We need the cover that keeps three button cells away from a child, in the belly of a small toy dog. Datum: body centreline, x=0 midway between the leg pivots, z=0 at the body seam, z up.

The shell's recess is 12.6 mm wide from x=−11.5 to 13.5, with floors at z=−10.7 in front of x=−1.5 and −9.2 behind, and corners rounded to 1.5 mm. It narrows to 9.4 mm and runs on to x=21.4, floor at z=−6.6. The front wall has a slot 5.6 mm wide, from z=−10.8 to −8.2, reaching x=−14.2. A steel M2 nut sits above the recess at x=17.6, z=−4.2. The cells, 11.6 mm across, lie along x from −6.6 to 9.6 with their axis at z=−5.8. The belly's skin is lowest at z=−13.9, and the cover continues it.

It opens only with a tool, and its fastener stays with it. It must survive a 90 N pull and 850 mm falls with 6 g of cells behind it. Yearly need: 200,000.

The slot in front and the nut behind suggest a hook and one screw. ABS, moulded, matches the belly and takes a knock.

The tongue is 5 mm wide, 2.6 long and 1.4 thick. It lies 1.9 mm flat on the slot's sill, so the door can bow under the cells in a fall and stay hooked. A small bevel at its tip helps it in.

At the rear, a 4.6 mm well hides the screw head on a 1.5 mm floor. The hole is 1.7 mm. An M2 screw with a waisted shank is threaded through once and then hangs loose without falling out.

The outline is 0.15 mm smaller than the recess all round. The plate follows the belly with a 1.6 mm wall. A 1 mm wide rib inside ends 0.1 mm below the cells, so they cannot drop away from their contacts.

The model, in CadQuery:

```python
"""Battery door."""

import cadquery as cq
from math import comb, cos, pi, radians, sin, sqrt, tan

WALL = 1.6
RIB = 1.0
DRAFT = 1.0
PIN_DRAFT = 0.7
GAP = 0.1  # round a piece that is let into another
REACH = 40  # a cut or a rib that runs right through
CHEST_FROM = -15.0
CHEST_R = 14.0
GIRTH = (-23.7, 0, 25.7, 0, 14.4, 0, 0.17, 1)
BELLY = (GIRTH,
         (-23.0, -7.0, 25.3, -5.9, 14.2, 0, 0.17, 0.4),
         (-19.2, -10.9, 24.4, -8.8, 14.2, -0.26, 0.09, 0),
         (-14.0, -13.7, 14.8, -13.9, 7.7, -0.14, 0, 0),
         (-0.7, -13.9, 2.3, -13.9, 0.8, 0, 0, 0))
BACK = (GIRTH,
        (-23.5, 1.5, 25.2, 8.6, 14.2, 0, 0.17, 0.9),
        (-23.3, 3.0, 20.3, 16.7, 12.7, -0.34, 0.08, 0.8),
        (-23.6, 4.6, 13.5, 12.5, 11.3, -0.59, 0.04, 0.65),
        (-23.6, 6.3, 4.8, 11.2, 11.6, -0.55, 0.03, 0.5),
        (-23.2, 8.1, -1.0, 13.2, 12.5, -0.28, 0.02, 0.35),
        (-22.7, 10.1, -3.5, 16.2, 11.7, -0.05, 0, 0.2),
        (-22.25, 12.39, -7.95, 18.61, 7.8, 0, 0, 0))
SECTIONS = 12
TRUNK_SECTIONS = 22
TURNS = [radians(turn) for turn in range(0, 360, 15)]  # the points round a section
CELL_D, CELL_HIGH, CELL_COUNT, CELLS_AT = 11.6, 5.4, 3, (1.5, 0, -5.8)  # LR44, IEC 60086
CELLS_X = tuple(CELLS_AT[0] + end * CELL_COUNT * CELL_HIGH / 2 for end in (-1, 1))  # minus and plus end of the stack
CONTACT_THICK = 0.4
PIP_HIGH = 1.4
SPRING_FITTED = 2.8
CONTACT_X = CELLS_X[0] - SPRING_FITTED, CELLS_X[1] + PIP_HIGH  # the plates' faces
SLOT_LIP = 0.9
SLOT_PLAY = 0.2
BAY_WIDE, BAY_WALL = 12.2, 1.2
BAY_X, BAY_END = (CONTACT_X[0] + SLOT_PLAY + SLOT_LIP, CONTACT_X[1] - SLOT_PLAY - SLOT_LIP), SLOT_LIP + SLOT_PLAY + CONTACT_THICK + BAY_WALL
DOOR_X, DOOR_TAIL_X, DOOR_TAIL_WIDE, DOOR_CORNER = (-11.5, 13.5), 21.4, 9.0, 1.5
DOOR_FRONT_Z, DOOR_REAR_Z, DOOR_TAIL_Z = -10.7, -9.2, -6.6  # floors of the door's recess
DOOR_SCREW_X, DOOR_WELL_D, DOOR_FLOOR, DOOR_HOLE_D = 17.6, 4.6, 1.5, 1.7  # the screw's thread is run through the hole once, and then can't fall out
TONGUE_WIDE, TONGUE_LONG, TONGUE_THICK = 5.0, 2.6, 1.4  # stays on its sill when the cells bow the door in a fall
Y = cq.Vector(0, 1, 0)
Z = cq.Vector(0, 0, 1)


def blend(rows, t):
    """The row at t, from 0 to 1, along a set of control rows."""
    n = len(rows) - 1
    return [sum(comb(n, k) * t**k * (1 - t) ** (n - k) * size for k, size in enumerate(column)) for column in zip(*rows)]


def chest(x):
    """How far the body's seam has risen at x."""
    return CHEST_R - sqrt(CHEST_R**2 - max(CHEST_FROM - x, 0) ** 2)


def egg_point(row, turn):
    x0, z0, x1, z1, half, egg, full, _ = row
    swell = 1 + full * sin(2 * turn) ** 2
    along = (1 + swell * cos(turn)) / 2
    return cq.Vector(x0 + (x1 - x0) * along, half * sin(turn) * (1 + egg * cos(turn)) * swell, z0 + (z1 - z0) * along)


def skin_point(rows, t, turn):
    row = blend(rows, t)
    return egg_point(row, turn) + Z * (row[-1] * chest(egg_point(GIRTH, turn).x))


def skin_normal(rows, t, turn, step=1e-3):
    """The way that points out of the skin."""
    def across(t, turn):
        return (skin_point(rows, t + step, turn) - skin_point(rows, t, turn)).cross(skin_point(rows, t, turn + step) - skin_point(rows, t, turn - step))

    return across(t, turn).normalized() * (1 if across(0, pi / 2).y > 0 else -1)


def under(rows, t, turn, inset):
    return skin_point(rows, t, turn) - skin_normal(rows, t, turn) * inset


def section_plane(rows, t):
    x0, z0, x1, z1 = blend(rows, t)[:4]
    return cq.Plane(origin=(x0, 0, z0), xDir=(0, 1, 0), normal=(z1 - z0, 0, x0 - x1))


def flattened(points):
    """An end section, laid flat to close the loft."""
    middle = sum(points, cq.Vector()) * (1 / len(points))
    plane = cq.Plane(origin=middle, xDir=Y, normal=(points[0] - points[len(points) // 2]).cross(Y))
    return [p.projectToPlane(plane) for p in points]


def crossing(rows, t, turn, inset):
    """Where a line along the skin, so far under it, passes the plane of section t."""
    plane = section_plane(rows, t)
    for _ in range(8):
        here, ahead = ((under(rows, s, turn, inset) - plane.origin).dot(plane.zDir) for s in (t, t + 1e-4))
        t -= here * 1e-4 / (ahead - here)
    return t


def loop(points):
    """A smooth closed line through the points of a section, in two halves."""
    half = len(points) // 2
    ways = [((points[k + 1] - points[k - 1]) * 8 - (points[k + 2] - points[k - 2])) * (1 / 12) for k in (0, half)]
    return cq.Wire.assembleEdges([
        cq.Edge.makeSpline(run, tangents=ends, parameters=list(range(half + 1)), scale=False)
        for run, ends in ((points[:half + 1], ways), (points[half:] + points[:1], ways[::-1]))])


def trunk(inset=0.0):
    """Belly and back as one solid, up to the top of the neck."""
    lines = []
    for turn in TURNS:
        top = crossing(BACK, 1, turn, inset)
        belly = [under(BELLY, k / SECTIONS, turn, inset) for k in range(SECTIONS, 0, -1)]
        line = cq.Edge.makeSpline(belly + [under(BACK, top * k / SECTIONS, turn, inset) for k in range(1, SECTIONS + 1)])
        lines.append([line.positionAt(k / TRUNK_SECTIONS) for k in range(TRUNK_SECTIONS + 1)])
    rings = [list(points) for points in zip(*lines)]
    return cq.Workplane(obj=cq.Solid.makeLoft([loop(points) for points in [flattened(rings[0])] + rings[1:]]))


def pin(spot, way, d, length, draft=DRAFT):
    """A round boss, or its hole: d across at the spot, and widening by the draft along way."""
    return cq.Solid.makeCone(d / 2, d / 2 + length * tan(radians(draft)), length, spot, way)


def block(xs, ys, zs):
    """A box between two values of each of x, y and z."""
    return cq.Solid.makeBox(*(abs(b - a) for a, b in (xs, ys, zs)), cq.Vector(min(xs), min(ys), min(zs)))


def wide(size):
    return -size / 2, size / 2


def door_recess(by=0.0):
    """The room that the door takes in the belly, grown by so much: its plate, and the tail with the screw."""
    part = cq.Workplane()
    for x0, x1, size, top in ((DOOR_X[0], CELLS_AT[0] + 2 * DOOR_CORNER, BAY_WIDE, DOOR_FRONT_Z),
                              (CELLS_AT[0] - 2 * DOOR_CORNER, DOOR_X[1], BAY_WIDE, DOOR_REAR_Z),
                              (BAY_X[1] + BAY_END, DOOR_TAIL_X, DOOR_TAIL_WIDE, DOOR_TAIL_Z)):
        upper, lower = (
            cq.Sketch()
            .rect(x1 - x0 + 2 * more, size + 0.4 + 2 * more)
            .vertices()
            .fillet(DOOR_CORNER + more)
            .moved(cq.Location(cq.Vector((x0 + x1) / 2, 0, z)))
            for z, more in ((top + max(by, 0), by), (top - 8, by + 8 * tan(radians(DRAFT))))
        )
        part = part.union(cq.Workplane("XY").placeSketch(upper, lower).loft())
    return part


screw = cq.Vector(DOOR_SCREW_X, 0, DOOR_TAIL_Z)
room = (
    trunk(WALL)
    .cut(pin(screw + Z, -Z, DOOR_WELL_D + 1.8, 8, PIN_DRAFT))
    .cut(block((DOOR_X[0] - 1, DOOR_X[0] + 1.6), wide(BAY_WIDE + 2), (-REACH, 0)))  # bears on the recess's floor
    .cut(block(CELLS_X, wide(RIB), (-REACH, CELLS_AT[2] - CELL_D / 2 - GAP)))  # under the cells
)

x, z = DOOR_X[0] + 2 * GAP, DOOR_FRONT_Z
tongue = (
    cq.Workplane("XZ")
    .polyline([(x + TONGUE_THICK, z - 0.3), (x + TONGUE_THICK, z + TONGUE_THICK), (x - TONGUE_LONG, z + TONGUE_THICK),
               (x - TONGUE_LONG, z + 0.3), (x - TONGUE_LONG + 0.5, z), (x, z), (x, z - 0.3)])
    .close()
    .extrude(TONGUE_WIDE / 2, both=True)
)

door = (
    door_recess(-1.5 * GAP)
    .intersect(trunk())
    .cut(room)
    .union(tongue)
    .cut(pin(screw - Z * DOOR_FLOOR, -Z, DOOR_WELL_D, 6))
    .cut(cq.Solid.makeCylinder(DOOR_HOLE_D / 2, DOOR_FLOOR, screw, -Z))
)

result = door
```
